- Turns the stem of a small chemical valve by fingertips, up to 0.5 N m each way.
- Sits on the stem's end, a Ø8.4 mm PFA rod. Depths from its top face:
  - four keyways at 90°, 1.8 mm wide, 2.7 mm deep, with round roots 2 mm from the axis;
  - a ring groove 0.2 mm deep, its floor from 3.3 to 3.7 mm, with ramps from 3.1 and to 4.3 mm;
  - a lead-in round the top edge, 0.3 mm in and 0.6 mm deep.
- Pushed on from above; must pull off by hand for service, without tools.
- A gland nut, Ø20.8 mm, has its top 12.8 mm below the rod's top when shut. Fingers must reach it.
- Valves stand in rows: 36 mm swing at most.
- Acid fumes; no metal.
- 10,000 a year.

With no metal allowed, a metal screw is out, so the handle is a PFA moulding that snaps on.

- **Drive:** the socket is the counterpart of the rod's end. Four ribs fill the keyways and take the torque: 500 / (4 x 3.1) = 40 N each, about 7 MPa on a flank.
- **Hold:** four short beads, 0.2 mm high and ramped both ways, click into the groove and strip off the mould's pin. They are left out in line with the ribs, where the hub cannot give. The hub is 0.5 mm thick round the rod at its foot, but 1.3 to 1.7 mm through the beads' crests, where it must spread by 0.2 mm, or 5%. PFA bears that; whether fingers can pull the handle off is still to be tried on the first mouldings.
- **Grip:** three blunt lobes with hollow flanks, about 32 mm over the swing. At 16 mm radius, 0.5 N m needs 31 N.
- **Section:** a 3.2 mm plate over a 2.3 mm conical hub, with 1.2 mm closing the socket. The plate's rim is drafted, and its upper edge rounded for the fingers.

The model, in CadQuery:

```python
"""Handle. z = 0 is the hub's foot, 4.3 mm below the rod's top face, and z points up.

HANDLE_TOP, SHANK_TO and STEM_TOP are heights over the axis of the valve's ports, with the valve shut.
"""

from math import cos, radians, sin
import cadquery as cq

DRAFT = 0.6
BUSH_D = 12  # here only the slots' length, which takes them out past the rod
LEAD_IN, EDGE = 0.6, 0.3  # height and width of the chamfer round the rod's top edge
HANDLE_TOP, HANDLE_T, HANDLE_EDGE = 65.5, 3.2, 0.5
LOBES, LOBE_R, LOBE_W, LOBE_CORNER, WAIST_R = 3, 16, 7.2, 1.5, 8.4
HUB_FOOT_D, HUB_D, HUB_H = 9.4, 14, 2.3
SHANK_D, SHANK_TO = 8.4, HANDLE_TOP - HANDLE_T - HUB_H
STEM_TOP = 64.3
SLOT_W, SLOT_H, SLOT_ROOT = 1.8, 2.7, 2  # the handle's ribs drive four keyways in the stem's end
BEAD, BEAD_LEAD, BEAD_LAND, BEAD_GAP = 0.2, 0.6, 0.4, 3  # four beads in the hub snap into a groove in the shank


def revolved(*points):
    """A solid of revolution about Z through (radius, z) points."""
    return cq.Workplane("XZ").polyline(points).close().revolve(360, (0, 0, 0), (0, 1, 0))


def four_slots(width, depth, top):
    """Round-ended slots that run outward from SLOT_ROOT."""
    return (
        cq.Workplane("XY", origin=(0, 0, top))
        .polarArray(SLOT_ROOT + BUSH_D / 2, 0, 360, 4)
        .slot2D(BUSH_D, width)
        .extrude(-depth)
    )


def handle_end():
    """Groove for the handle's bead, shank and lead-in, as (radius, z)."""
    r, land = SHANK_D / 2, SHANK_TO + BEAD_LEAD
    return [(r, SHANK_TO), (r - BEAD, land), (r - BEAD, land + BEAD_LAND), (r, land + BEAD_LAND + BEAD),
            (r, STEM_TOP - LEAD_IN), (r - EDGE, STEM_TOP)]


def make_stem_end():
    """The part of the stem that sits in the handle."""
    return revolved((0, SHANK_TO), *handle_end(), (0, STEM_TOP)).cut(four_slots(SLOT_W, SLOT_H, STEM_TOP))


def turned(x, y, angle):
    """The point (x, y) turned about the origin."""
    c, s = cos(radians(angle)), sin(radians(angle))
    return x * c - y * s, x * s + y * c


step = 360 / LOBES

# Blunt lobes with hollow flanks
plate = cq.Sketch()
for k in range(LOBES):
    start = turned(LOBE_R, -LOBE_W / 2, k * step)
    end = turned(LOBE_R, LOBE_W / 2, k * step)
    waist = turned(WAIST_R, 0, (k + 0.5) * step)
    following = turned(LOBE_R, -LOBE_W / 2, (k + 1) % LOBES * step)
    plate = plate.segment(start, end).arc(end, waist, following)
plate = plate.assemble().vertices().fillet(LOBE_CORNER).reset()

handle = (
    cq.Workplane("XY", origin=(0, 0, HUB_H))
    .placeSketch(plate)
    .extrude(HANDLE_T, taper=2 * DRAFT)
    .faces(">Z")
    .edges()
    .fillet(HANDLE_EDGE)
)

# Hub; its socket, ribs and bead are the counterpart of the stem's end
handle = handle.union(revolved((0, 0), (HUB_FOOT_D / 2, 0), (HUB_D / 2, HUB_H), (0, HUB_H)))
handle = handle.cut(make_stem_end().translate((0, 0, -SHANK_TO)))

# The bead is left off at the ribs, where the hub cannot give
bead_h = BEAD_LEAD + BEAD_LAND + BEAD
gaps = (
    cq.Workplane("XY")
    .rect(HUB_D, BEAD_GAP)
    .extrude(bead_h)
    .union(cq.Workplane("XY").rect(BEAD_GAP, HUB_D).extrude(bead_h))
    .intersect(cq.Workplane("XY").circle(SHANK_D / 2).extrude(bead_h))
)
result = handle.cut(gaps)
```
